- Job: the seat on which one end of a 7.2 m steel mast rests in a turning cradle.
- Datum: the cradle's shelf, a 15 mm steel plate with an opening 300 mm wide under the seat's middle. The mast's flat underside, 680 wide, must lie 50 mm above it.
- Two posts stand on the shelf at the seat's ends, with their faces 740 apart.
- A clamp presses down on the mast right above the seat with 83 kN, half of it 285 mm to each side of the middle; the mast adds 10 kN.
- Tacked masts are not quite straight, so each end must be free to tilt a little before it is clamped.
- The weld current returns through this contact.
- Spatter and grinding dust; 40 a year.

A wide seat would hold a crooked mast on one edge. A narrow one, straight under the clamp, lets the end tilt until it lies down.

A length of 50 × 50 mm S355 bar gives the 50 mm height without machining. It is sawn to 740 mm, fills the gap between the posts and is welded to the shelf. The mast bears on 680 × 50 mm, so 93 kN makes 2.7 MPa.

The bar is solid. Under the clamp's two points the force passes straight down into the shelf, and the bar bridges the opening between them. Its surface stays bare, because paint would block the weld current. It has no holes or pockets for dust to fill.

The model, in build123d:

```python
"""Packer, drawn on end: z runs along the bar, from one post's face to the other's, and the shelf lies at y = 25."""

import math
from collections import namedtuple
from functools import cache
from build123d import *

EDGE_BREAK = 0.5
LEAD_IN = 0.5
GIRDER_FOOT = 340
GIRDER_BOTTOM = -245
SHELF_Z = -295
CHEEK_Z = 105
CHEEK_W = 80
CHEEK_H = 260
CHEEK_Y = GIRDER_FOOT + 10 + CHEEK_W / 2  # from the mast's middle to the middle of each post
THREADS = {3: (0.5, 3.4, 5.5, 2.5, 6.5), 4: (0.7, 4.5, 7, 3, 8), 5: (0.8, 5.5, 8.5, 4, 10), 6: (1, 6.6, 10, 5, 11),
           8: (1.25, 9, 13, 6, 15), 10: (1.5, 11, 16, 8, 18), 12: (1.75, 13.5, 18, 10, 20), 16: (2, 17.5, 24, 14, 26),
           20: (2.5, 22, 30, 17, 33), 24: (3, 26, 36, 19, 40)}
FINE_THREADS = {18: (1,), 30: (1,)}  # fine pitches
THREADS |= FINE_THREADS


def cutter(cut):
    """The room that one hole of a feature takes; it is drilled three pitches deeper than it is tapped, and 3 deeper than it is reamed."""
    r, point = cut.d / 2, math.tan(math.radians(31))
    if cut.kind in ("tap", "ream"):
        core, deep = pilot_drill(cut) / 2, cut.depth + 3 * (THREADS[cut.d][0] if cut.kind == "tap" else 1)
        return turned([(0, cut.above), (r, cut.above), (r, -cut.depth), (core, -cut.depth), (core, -deep), (0, -deep - core * point * (cut.d < 25))])
    if cut.kind == "drill":
        return turned([(0, cut.above), (r, cut.above), (r, -cut.depth), (0, -cut.depth - r * point)])
    if cut.kind == "chamfer":
        return turned([(0, 0), (r + LEAD_IN, 0), (r, -LEAD_IN), (0, -LEAD_IN)])
    if cut.kind == "seat":
        return turned([(0, cut.above), (r + LEAD_IN + cut.above, cut.above), (r, -LEAD_IN), (r, -cut.depth), (0, -cut.depth)])
    with BuildPart() as tool:
        with BuildSketch(Plane.XY.offset(-cut.depth)):
            SlotCenterToCenter(cut.run, cut.d) if cut.run else Circle(r)
        extrude(amount=cut.depth + cut.above)
    return tool.part


def pilot_drill(cut):
    """The drill that goes before a tap or a reamer."""
    return round(cut.d - (THREADS[cut.d][0] if cut.kind == "tap" else 0 if cut.kind != "ream" else 0.2 if cut.d < 13 else 0.5), 2)


def machine(cuts):
    for cut in cuts:
        tool = cutter(cut)
        add([cut.at * Pos(x, y) * tool for x, y in cut.spots], mode=Mode.SUBTRACT)


def turned(profile, cuts=()):
    """A body of revolution about z through (r, z) corners; a third number rounds that corner."""
    with BuildPart() as part:
        with BuildSketch(Plane.XZ) as sketch:
            Polygon(*[p[:2] for p in profile], align=None)
            for r, z, radius in (p for p in profile if len(p) == 3):
                fillet(sketch.vertices().sort_by_distance((r, z, 0))[0], radius)
        revolve(axis=Axis.Z)
        machine(cuts)
    return part.part


def break_edges(part, across=Axis.Z):
    """Chamfers a plate's cut edges on both sides."""
    levels = part.edges().group_by(across)
    chamfer(levels[0] + levels[-1], EDGE_BREAK)


Bar = namedtuple("Bar", "w h wall length mitre", defaults=(0,))


def sawn(bar, cuts=(), dressed=False):
    """A length of flat bar or hollow section along z; the far end may be mitred."""
    with BuildPart() as part:
        with BuildSketch():
            if bar.wall:
                RectangleRounded(bar.w, bar.h, 2 * bar.wall)
                RectangleRounded(bar.w - 2 * bar.wall, bar.h - 2 * bar.wall, bar.wall, mode=Mode.SUBTRACT)
            else:
                Rectangle(bar.w, bar.h)
        extrude(amount=bar.length + bar.w * bool(bar.mitre))
        if bar.mitre:
            split(bisect_by=Plane(Pos(0, 0, bar.length) * Rot(0, -bar.mitre, 0)), keep=Keep.BOTTOM)
        if dressed:
            break_edges(part)
        machine(cuts)
    return part.part


JAW_POST = Bar(80, 40, 0, CHEEK_Z - CHEEK_H / 2 - SHELF_Z)
PACKER = Bar(50, GIRDER_BOTTOM - SHELF_Z, 0, 2 * CHEEK_Y - JAW_POST.h)  # one narrow seat under each clamp leaves the work's ends free to tilt


@cache
def make_packer():
    return sawn(PACKER)


result = make_packer()
```
